A plastic cable chain, 40 mm wide and 20 mm high, lies along the back of a beam and is laid down and picked up as a carriage runs to and fro at up to 0.8 m/s. It needs a side guide along its front, at three places per machine, 600 a year. The chain rests on brackets 1.5 mm thick that are screwed to the beam's top. Its front flank runs 23 mm behind the line of the bracket's two M5 screws, which are 22 mm apart along the beam. The same screws should hold the guide. The carriage passes 42 mm above the beam's top. Side forces are a few newtons, and the chain rubs on the guide for years.

Rubbing would soon take paint or anodising off, so the guide is bare 304 stainless, 1.5 mm thick, laser-cut with one bend. No coating also means one step less for 600 pieces.

It is an angle 40 mm long. The flat leg lies on the bracket and shares its two M5 screws through 5.5 mm holes, so the beam needs no extra fixing. The upright leg stands 2 mm in front of the chain's flank, enough play for the chain to settle without rubbing all the time.

The upright reaches 18.5 mm above the bracket, almost the chain's full height, so a link that comes down slightly off line still meets the wall. It ends 20 mm over the beam, far below the carriage. The upper corners are rounded to 3 mm so that links don't catch on a sharp point at either end of the wall. The rounding doesn't steer a link sideways: one that comes down more than 2 mm too far forward lands on the square top edge. If the chain strays that far on the first machine, the upper 8 mm of the wall must lean forward by 30°, which catches links 4 mm further out.

CAD program (build123d, mm):

```python
"""Chain guide.

x runs along the beam from the guide's middle, y back from the beam's front face, z up from the floor.
The beam's top lies at z = 257, the line of the two screws at y = 15.
"""

from functools import cache
from build123d import *

def pair(u, *vs):
    """Points left and right of the middle."""
    return [(s * u, v) for s in (-1, 1) for v in vs]


CLEAR = {3: 3.4, 4: 4.5, 5: 5.5, 6: 6.6}
COVER_T = 1.5
DECK_Z = 197
BEAM_W = 30
BEAM_H = 60
BEAM_TOP, BEAM_MID = DECK_Z + BEAM_H, BEAM_W / 2
CHAIN_Y = (38, 78)
CHAIN_Z = BEAM_TOP + COVER_T
GUIDE_W, GUIDE_TOP, GUIDE_FRONT, GUIDE_PLAY, GUIDE_HOLES = 40, 277, 2, 2, pair(11, BEAM_MID)


def side(x):
    """Sketches in y and z, facing right."""
    return Plane.YZ.offset(x)


def level(z):
    """Sketches in x and y, facing up."""
    return Plane.XY.offset(z)


def on(plane, points, way=1):
    """Places on a plane, facing along its normal or against it."""
    return [plane.location * Pos(*p) * Rot(0 if way > 0 else 180, 0, 0) for p in points]


def outline(plane, corners):
    """A polygon; a corner's third number is its radius."""
    with BuildSketch(plane) as sketch:
        Polygon(*(c[:2] for c in corners), align=None)
        for u, v, *radius in corners:
            if radius:
                fillet(sketch.vertices().sort_by_distance((u, v, 0))[0], *radius)
    return sketch.sketch


def bent(plane, path, t, hand=1):
    """The section of a sheet bent along a path; the metal lies left of the path, or right for hand = -1."""
    points = [Vector(*p) for p in path]
    ways = [(b - a).normalized() for a, b in zip(points, points[1:])]
    near, far = [], []
    for point, a, b in zip(points, ways[:1] + ways, ways + ways[-1:]):
        other = point + Vector(-a.Y - b.Y, a.X + b.X) * (hand * t / (1 + a.dot(b)))
        turn = hand * a.cross(b).Z
        radii = ([2 * t], [t]) if turn > 1e-6 else ([t], [2 * t]) if turn < -1e-6 else ([], [])
        near.append((point.X, point.Y, *radii[0]))
        far.append((other.X, other.Y, *radii[1]))
    return outline(plane, near + far[::-1])


def holes(plane, points, d, depth):
    """Holes from a face."""
    with Locations(*on(plane, points)):
        Hole(d / 2, depth)


@cache
def make_chain_guide():
    y = CHAIN_Y[0] - GUIDE_PLAY
    with BuildPart() as part:
        extrude(bent(side(0), [(GUIDE_FRONT, CHAIN_Z), (y, CHAIN_Z), (y, GUIDE_TOP)], COVER_T), GUIDE_W / 2, both=True)
        fillet(part.edges().filter_by(Axis.Y).group_by(Axis.Z)[-1], 3)
        fillet(part.edges().filter_by(Axis.Z).group_by(Axis.Y)[0], 3)
        holes(level(CHAIN_Z), GUIDE_HOLES, CLEAR[5], COVER_T)
    return part.part


result = make_chain_guide()
```
